A thin signal lead leaves an encoder's plastic cover through a notch in its side. The gap needs closing, and a tug on the lead mustn't reach its plug on the circuit board.

- Cover: round, 42 mm outside at its open edge, wall 2 mm, 1° of draft. The open edge sits on a flat metal face, height 0.
- Notch: open at height 0, where it is 10.5 mm wide; 9 mm wide at height 10.5; round at the top, which is at height 15.
- Lead: 5 mm across. It crosses the wall's middle at height 10.5 and rises outward at 30°.
- Inside, a circuit board 35.5 mm across is concentric with the cover.
- The part goes in from the open edge before the cover is fitted.
- Dust, and cold down to -20 °C.
- 20,000 a year.

Rubber can fill a tapered notch and grip a cable in one piece, and EPDM stays soft in frost. The body follows the notch but is 0.25 mm larger at the sides and top, so it is squeezed tight as it slides in. The metal face then shuts it in from below.

A lip on each side of the wall overlaps the notch's edge by 0.8 mm. The groove between them is about 2.1 mm wide for the 2 mm wall. The lead is bonded in the hole, so a pull goes through the lips into the cover. Each lip is only 0.8 mm thick; the inner one still clears the board by about a quarter of a millimetre.

The hole slopes at 30° with the lead, so the lead isn't bent at the wall. It is 4.5 mm across for a 5 mm jacket. The part is pressed in a two-part mould that opens along the notch's depth, and the soft groove strips off the steel.

CAD program (CadQuery, mm):

```python
"""Lead grommet. It shuts the notch and is bonded on the signal lead, so that its lips take a pull"""

import math
import cadquery as cq

DRAFT = 1
SHUT_OFF = 4  # degrees, the slope of each side of the cover's notch
CAN_D = 42
CAN_H = 20
CAN_WALL = 2
SIGNAL_D = 5
OUTLET_SLANT = 30
OUTLET_HEIGHT = 10.5
GROMMET_W = 9
GROMMET_LIP = 0.8
GROMMET_SQUEEZE = 0.25


def lean(height, degrees):
    return abs(height) * math.tan(math.radians(degrees))


def ring(bore, outside, length):
    return cq.Workplane("XY").circle(outside / 2).circle(bore / 2).extrude(length)


slant = math.radians(OUTLET_SLANT)
OUTLET_IN_WALL = cq.Plane(
    origin=((CAN_D - CAN_WALL) / 2, 0, OUTLET_HEIGHT),
    xDir=(0, 1, 0),
    normal=(math.cos(slant), 0, math.sin(slant)),
)  # the lead leaves along its normal


def outlet_notch(grow=0):
    """The notch in the cover's wall, on +X, that the grommet slides into."""
    r = GROMMET_W / 2 + grow
    mouth, roof = r + lean(OUTLET_HEIGHT, SHUT_OFF), r - lean(r, SHUT_OFF)
    return (
        cq.Workplane("YZ")
        .workplane(offset=CAN_D / 2 - 3 * CAN_WALL)
        .polyline([(-mouth, 0), (mouth, 0), (roof, OUTLET_HEIGHT + r), (-roof, OUTLET_HEIGHT + r)])
        .close()
        .extrude(4 * CAN_WALL)
        .edges("|X and >Z")
        .fillet(r - 0.2)
    )


outside, inside = CAN_D / 2 - lean(OUTLET_HEIGHT, DRAFT) / 2, CAN_D / 2 - CAN_WALL - lean(OUTLET_HEIGHT, DRAFT)
lips = outlet_notch(GROMMET_LIP).cut(ring(2 * inside, 2 * outside, CAN_H))  # a lip on each side of the wall
lead = cq.Workplane(OUTLET_IN_WALL).circle(SIGNAL_D / 2 - GROMMET_SQUEEZE).extrude(CAN_H / 2, both=True)

result = (
    outlet_notch(GROMMET_SQUEEZE)
    .union(lips)
    .intersect(ring(2 * (inside - GROMMET_LIP), 2 * (outside + GROMMET_LIP), CAN_H))
    .cut(lead)
)
```
